Needed 300 times a year, this part turns the rotation of a steel Tr16x4 screw into the 59 mm stroke of a gate valve's stem, in air at room temperature. It slides in a stainless tube of 50 mm bore, between two fixed stop rings of 45 mm bore that face each other 87 mm apart; its lower face sits on the stem's 42 mm head, which has four M4 threads on a 31 mm circle, and 14 mm above that face, pointing midway between two of the M4 threads, a sideways M6 stud, 10 mm long in the thread, carries a 14 mm roller that begins 24 mm from the axis and keeps the part from turning. A person forcing the handwheel puts 15 N·m on the screw, and so 10.7 kN on either stop.

The stops fix the height: 87 − 59 = 28 mm. That is seven turns of thread, whose flanks see 10,700/(π × 14 × 2 × 7) = 17 MPa. CuSn12 tin bronze suits both sliding pairs, the steel screw and the stainless tube. The nut is turned and threaded, then milled and drilled.

At 49.8 mm outside it has 0.2 mm of play in the tube, which guides it. The ring that lands on a stop lies between 45 and 49.8 mm, 357 mm², at 30 MPa.

Four 4.5 mm holes pass the screws to the stem. Their 7 mm heads reach 19 mm from the axis, so they enter the upper stop's 22.5 mm radius instead of striking it.

A 15 mm flat, milled 24 mm from the axis, gives the stud's shoulder a square seat on the round side. The M6 hole ends 11 mm from the axis, 2.7 mm short of the main thread's root.

CAD program (FreeCAD, mm):

```python
"""Lead nut. z = 0 is at mid-height, 14 mm above the lower face; the stud points to +x."""

import FreeCAD as App
import Part
from FreeCAD import Vector
from math import cos, radians, sin, tan

PITCH = {2: 0.4, 3: 0.5, 4: 0.7, 5: 0.8, 6: 1, 8: 1.25, 10: 1.5, 12: 1.5}
CORE = {2: 1.6, 3: 2.5, 4: 3.3, 5: 4.2, 6: 5, 8: 6.8, 10: 8.5, 12: 10.5}
CLEAR = {3: 3.4, 4: 4.5, 5: 5.5, 6: 6.6}
NUT_D = 49.8
NUT_H = 28
NUT_CIRCLE = 31
STRIKER_SEAT = 24
STRIKER_TAP = 11.5
RUNNER_D = 14
SCREW_D = 16
LEAD = 4
THREAD_DEPTH, THREAD_ROOT_W = 2.25, 1.45
DOWN = Vector(0, 0, -1)


def circle_of(d, n, start=0, at=(0, 0)):
    """n places on a circle of diameter d."""
    angles = [radians(start + 360 * i / n) for i in range(n)]
    return [(at[0] + d / 2 * cos(a), at[1] + d / 2 * sin(a)) for a in angles]


NUT_SCREWS = circle_of(NUT_CIRCLE, 4, 45)


def tapped(body, d, depth, at, direction):
    """A blind thread, with its core hole, cut into the body from a point along a direction."""
    body = body.cut(Part.makeCylinder(d / 2, depth, at, direction))
    return body.cut(Part.makeCylinder(CORE[d] / 2, depth + 1.5 * PITCH[d], at, direction))


def thread_groove(crest_d, way, height):
    """A right-hand trapezoidal groove, cut outward (1) or inward (-1) from the crest."""
    root, depth = crest_d / 2 + way * THREAD_DEPTH, THREAD_DEPTH + 0.3
    narrow, wide = THREAD_ROOT_W / 2, THREAD_ROOT_W / 2 + depth * tan(radians(15))
    helix = Part.makeLongHelix(LEAD, height, root, 0)
    profile = Part.makePolygon([
        Vector(root, 0, -narrow),
        Vector(root, 0, narrow),
        Vector(root - way * depth, 0, wide),
        Vector(root - way * depth, 0, -wide),
        Vector(root, 0, -narrow),
    ])
    return Part.Wire(helix).makePipeShell([profile], True, True)


groove = thread_groove(SCREW_D - LEAD, 1, NUT_H + 2 * LEAD)
nut = Part.makeCylinder(NUT_D / 2, NUT_H, Vector(0, 0, -NUT_H / 2))
nut = nut.cut(Part.makeCylinder((SCREW_D - LEAD) / 2, NUT_H + 2, Vector(0, 0, NUT_H / 2 + 1), DOWN))
nut = nut.cut(groove.translated(Vector(0, 0, -NUT_H / 2 - LEAD)))
for x, y in NUT_SCREWS:
    nut = nut.cut(Part.makeCylinder(CLEAR[4] / 2, NUT_H + 2, Vector(x, y, NUT_H / 2 + 1), DOWN))

seat = Vector(STRIKER_SEAT, 0, 0)
nut = tapped(nut, 6, STRIKER_TAP, seat, Vector(-1, 0, 0))
nut = nut.cut(Part.makeCylinder((RUNNER_D + 1) / 2, 2, seat, Vector(1, 0, 0)))

result = nut
Part.show(result)
```
